In a model servo's gearbox this piece takes the motor's drive and passes it on, slower, to a second gear. It turns on a fixed, greased 2 mm steel pin. Datum: pin axis, z = 0 at the deck; mm.

- Rests on a pad at z 0.25. A third gear turns freely on the same pin from z 6.6 and rests on this one.
- Input: brass pinion, 10 teeth, module 0.4, 20°, shift +0.4, at 12 mm, z 0.1 to 3.1; ratio 5:1.
- Output: wheel of 53 teeth, module 0.4, shift -0.4, at 13 mm, z 3.35 to 5.85. Its rim passes overhead; allow 0.45 for float and tilt.
- Another gear's teeth start at z 6.6, 3.1 from the pin.
- A fixed wall stands 10.55 from the pin.
- 17 mN m at stall, 1,900 rpm.
- 30,000 a year; -10 to 50 °C.

Two sets of teeth in one moulding keep the gear cheap and true. Acetal suits it: it runs quietly on greased steel, and the output teeth carry only 17 / 2.4 = 7 N.

The wheel has 50 teeth with a -0.4 shift, is 20.5 mm across and clears the fixed wall by 0.3 mm. It is 2 mm thick and ends at z 2.6, which leaves 0.75 mm under the next rim. Dishes of 0.4 mm on both faces thin the web to 1.2 mm, nearer to the teeth and hub, so it shrinks evenly.

The pinion has 12 teeth, which the 13 mm centres fix, with a +0.4 shift against undercut. Its teeth stop at z 6.15. A plain neck of 3.8 mm goes on to z 6.55 as the thrust face, so the teeth stay below the gear that starts at 6.6.

The bore is reamed to 2.03 mm after moulding. A 0.3 mm hub keeps the wheel off the deck.

The model, in FreeCAD:

```python
"""First gear. 50-tooth wheel under a 12-tooth pinion; here z = 0 is the wheel's underside, 0.6 mm above the deck"""

import math
import FreeCAD as App
import Part
from FreeCAD import Vector


def polar(radius, angle):
    return Vector(radius * math.cos(math.radians(angle)), radius * math.sin(math.radians(angle)), 0)


LEAD_IN = 0.3
INSIDE_R = 0.4
STAGES = [(0.4, 10, 50, 2), (0.4, 12, 53, 2.5), (0.5, 10, 42, 4.5), (0.7, 10, 34, 7)]
PRESSURE_ANGLE, SHIFT = 20, 0.4  # the shift is in modules
BACKLASH = [(0, 0.08), (0, 0.08), (0.025, 0.035), (0, 0.05)]  # taken off pinion and wheel; least where it shows most at the horn
TIP_SHORTENING = [0, 0.035, 0.05, 0]  # off the wheel's tip radius: where acetal runs on acetal, the tips still clear the pinion's round roots when warm
FACES = [stage[3] for stage in STAGES]
PIN_D = 2
GEAR_BORE = 2.03  # reamed
HUB_D = 4.6
HUB_H = 0.3
NECK_D, NECK_H = 3.8, 0.4  # keeps the pinion's teeth under the gear that starts 6.6 above the deck
PAD_H = 0.25
THRUST_GAP = 0.05
WHEEL_GAP = 0.75  # between toothed rims that overlap in plan; end floats and tilt take up to 0.45 of it
FIRST_Z = PAD_H + THRUST_GAP + HUB_H  # undersides, from the deck
SECOND_Z = FIRST_Z + FACES[0] + WHEEL_GAP
THIRD_Z = SECOND_Z + FACES[1] + WHEEL_GAP
FIRST_DISH = 0.4
DISH_R = 8.2
FIRST_DISH_R = 3.4


def section(points):
    """Half the section of a round feature on the Z axis; a corner is (radius, height) or (radius, height, fillet)."""
    places = [Vector(point[0], 0, point[1]) for point in points]
    corners = []
    for i, point in enumerate(points):
        corner = places[i]
        if len(point) == 3:
            back = (places[i - 1] - corner).normalize()
            ahead = (places[(i + 1) % len(places)] - corner).normalize()
            half = back.getAngle(ahead) / 2
            reach = point[2] / math.tan(half)
            middle = (back + ahead).normalize() * (point[2] / math.sin(half) - point[2])
            corners.append((corner + back * reach, corner + middle, corner + ahead * reach))
        else:
            corners.append((corner,))
    edges = []
    for i, corner in enumerate(corners):
        edges.append(Part.LineSegment(corners[i - 1][-1], corner[0]).toShape())
        if len(corner) == 3:
            edges.append(Part.Arc(*corner).toShape())
    return Part.Face(Part.Wire(edges))


def revolved(points):
    return section(points).revolve(Vector(0, 0, 0), Vector(0, 0, 1), 360)


def pin_hole(mouth, floor, diameter=PIN_D, lead_in=0.2):
    """Corners of a hole with a lead-in at its mouth."""
    way = math.copysign(lead_in, floor - mouth)
    return [(0, mouth), (diameter / 2 + lead_in, mouth), (diameter / 2, mouth + way), (diameter / 2, floor), (0, floor)]


def tip_radius(module, count, shift):
    return module * (count / 2 + 1 + shift)


def spline(points):
    curve = Part.BSplineCurve()
    curve.interpolate(points)
    return curve.toShape()


def teeth(module, count, shift, z, turn, backlash, shortening=0):
    """An involute spur gear at height z, with full round roots that run into the flanks without a notch; its first tooth points at the angle turn."""
    angle = math.radians(PRESSURE_ANGLE)
    pitch = module * count / 2
    base, tip, root = pitch * math.cos(angle), tip_radius(module, count, shift) - shortening, pitch - module * (1.25 - shift)
    involute = lambda a: math.tan(a) - a
    thickness = module * (math.pi / 2 + 2 * shift * math.tan(angle)) - backlash
    half = lambda r: math.degrees(thickness / (2 * pitch) + involute(angle) - involute(math.acos(min(base / r, 1))))
    step, foot = 360 / count, root
    for _ in range(6):
        gap = math.radians(step / 2 - half(foot))
        flank = math.acos(min(base / foot, 1)) + gap
        foot = (root + foot * math.sin(gap) * math.tan(math.pi / 4 - flank / 2)) / math.cos(gap)
    radii = [foot + (tip - foot) * k / 4 for k in range(5)]
    edges = []
    for at in (turn + k * step for k in range(count)):
        edges.append(spline([polar(r, at - half(r)) for r in radii]))
        edges.append(Part.LineSegment(polar(tip, at - half(tip)), polar(tip, at + half(tip))).toShape())
        edges.append(spline([polar(r, at + half(r)) for r in reversed(radii)]))
        edges.append(Part.Arc(polar(foot, at + half(foot)), polar(root, at + step / 2), polar(foot, at + step - half(foot))).toShape())
    return Part.Face(Part.Wire(edges)).translated(Vector(0, 0, z))


def pinion(stage, z, turn=-90):
    module, count, _, _ = STAGES[stage]
    return teeth(module, count, SHIFT, z, turn, BACKLASH[stage][0])


def wheel(stage, z):
    module, _, count, _ = STAGES[stage]
    return teeth(module, count, -SHIFT, z, -90 + 180 / count, BACKLASH[stage][1], TIP_SHORTENING[stage])


def dish(inner, outer, face, floor):
    """Corners of a ring-shaped recess in a wheel."""
    return [(inner, face), (inner + LEAD_IN, floor, INSIDE_R), (outer - LEAD_IN, floor, INSIDE_R), (outer, face)]


top = THIRD_Z - THRUST_GAP - FIRST_Z
gear = wheel(0, 0).extrude(Vector(0, 0, FACES[0]))
gear = gear.multiFuse([
    pinion(1, FACES[0]).extrude(Vector(0, 0, top - NECK_H - FACES[0])),
    Part.makeCylinder(NECK_D / 2, top),
    Part.makeCylinder(HUB_D / 2, 2 * HUB_H, Vector(0, 0, -HUB_H)),
]).removeSplitter()
gear = gear.cut(revolved(dish(FIRST_DISH_R, DISH_R, 0, FIRST_DISH)))
gear = gear.cut(revolved(dish(FIRST_DISH_R, DISH_R, FACES[0], FACES[0] - FIRST_DISH)))
gear = gear.cut(revolved(pin_hole(top, -HUB_H, GEAR_BORE)))

result = gear
Part.show(result)
```
